The switch sits on the cabinet's plate and its handle on the door. I need the shaft that joins them and lets the handle go when the door opens. Our handles use 6 mm square. All distances are from the plate.

- Switch end: a 6.1 mm square socket, open at 76 mm, with its floor at 52 mm and an M4 set screw at 70 mm. Leave 4 mm for setting the shaft deeper.
- Handle end: the hub's square socket runs from 140.4 to 155.7 mm, with a funnel 10 mm wide at its mouth. The shaft must find it from 3 mm aside. The door may stand 2 mm nearer or further.
- A 2.5 x 14 mm spring pin crosses the shaft at 143.5 mm. It keys the hub, and a latch in the door holds it against a 150 N pull.

If the contacts weld, a hand can put 150 N x 62 mm = 9.3 N m through the shaft. It lives inside an industrial cabinet. Volume is 20,000 a year.

Length, point and cross hole are what matter here; the section is given.

The shaft runs from 56 to 153 mm, so it is 97 mm long. That puts 20 mm of it in the switch's socket and leaves the 4 mm for setting it deeper. At the other end it stops 2.7 mm short of the hub's floor, enough for a door that stands 2 mm too near.

The front end is turned to a 45 degree point with a 3 mm tip. Set 3 mm aside, the tip reaches 4.5 mm from the hub's axis, inside the funnel's 5 mm. A blunt 6 mm end would reach 6 mm and strike the rim.

At 9.3 N m the plain square sees 9,300 / (0.208 x 6^3) = 207 MPa in shear, and mild steel would yield. So I use 42CrMo4: bright bar, sawn, pointed, drilled, and zinc plated against rust. At the edge of the 2.5 mm cross hole the stress is about four times higher, some 830 MPa, which is to be tested.

CAD program (FreeCAD, mm):

```python
"""Square shaft. 6 mm square, pointed to find the hub; its cross pin keys the handle and holds the door."""

import FreeCAD as App
import Part
from FreeCAD import Vector

SQUARE = 6
SHAFT_END = 56
SHAFT_TOP = 153
SHAFT_TIP = 3
CROSS_PIN_Z = 143.5
CROSS_HOLE = 2.5

shaft = Part.makeBox(SQUARE, SQUARE, SHAFT_TOP - SHAFT_END, Vector(-SQUARE / 2, -SQUARE / 2, SHAFT_END))

corners = [
    Vector(SHAFT_TIP / 2, 0, SHAFT_TOP),
    Vector(SHAFT_TIP / 2 + SQUARE, 0, SHAFT_TOP),
    Vector(SHAFT_TIP / 2 + SQUARE, 0, SHAFT_TOP - SQUARE),
]
profile = Part.Face(Part.makePolygon(corners + corners[:1]))
shaft = shaft.cut(profile.revolve(Vector(0, 0, 0), Vector(0, 0, 1), 360))

shaft = shaft.cut(Part.makeCylinder(CROSS_HOLE / 2, 10, Vector(0, -5, CROSS_PIN_Z), Vector(0, 1, 0)))

result = shaft.removeSplitter()
Part.show(result)
```
